- Job: an arm that holds an upright bar out from a robot's boom, so that two 17 mm hydraulic hoses can run behind the bar.
- Datum: the outer face of the boom's right rail, at the rail's mid-height.
- Rail: 25.4 mm square tube, running fore and aft.
- Bar: 15 mm wide, its inner face 63.5 mm out from the rail. It reaches from 185 mm below the datum to 33 mm above.
- Load: a snagged hose may pull the bar's lower end fore or aft with 500 N.
- Mud, water and knocks.
- Five a year.

The snag load twists the arm more than it bends it: 500 N × 185 mm = 92 N m of twist, against 500 × 63.5 = 32 N m of bending. That calls for a closed section.

A 25.4 mm square tube with a 3.175 mm wall matches the rail's height and is welded to its side. The twist gives 92,500 / (2 × 22.2² × 3.175) = 30 MPa of shear, and the bending under 20 MPa. Mild steel S235 is ample.

The piece is 63.5 mm long with two square saw cuts and no holes. The 15 mm bar is welded across the outer end, and the 2 mm gaps beside it let water drain.

The part in FreeCAD (millimetres):

```python
"""Cross tube."""

import FreeCAD as App
import Part
from FreeCAD import Vector

TUBE, TUBE_WALL, TUBE_R = 25.4, 3.175, 4
HANGER_OUT = 63.5


def rounded_bar(size, radius, length):
    x, y = size
    bar = Part.makeBox(x, y, length, Vector(-x / 2, -y / 2, 0))
    corners = [e for e in bar.Edges if e.BoundBox.ZLength > length / 2]
    return bar.makeFillet(radius, corners)


def box_tube(size, wall, radius, length):
    """It lies along z."""
    outer = rounded_bar(size, radius, length)
    inner = rounded_bar([side - 2 * wall for side in size], radius - wall, length)
    return outer.cut(inner)


SQUARE_TUBE = ((TUBE, TUBE), TUBE_WALL, TUBE_R)
HANGER_ARM = (*SQUARE_TUBE, HANGER_OUT)

result = box_tube(*HANGER_ARM)
Part.show(result)
```
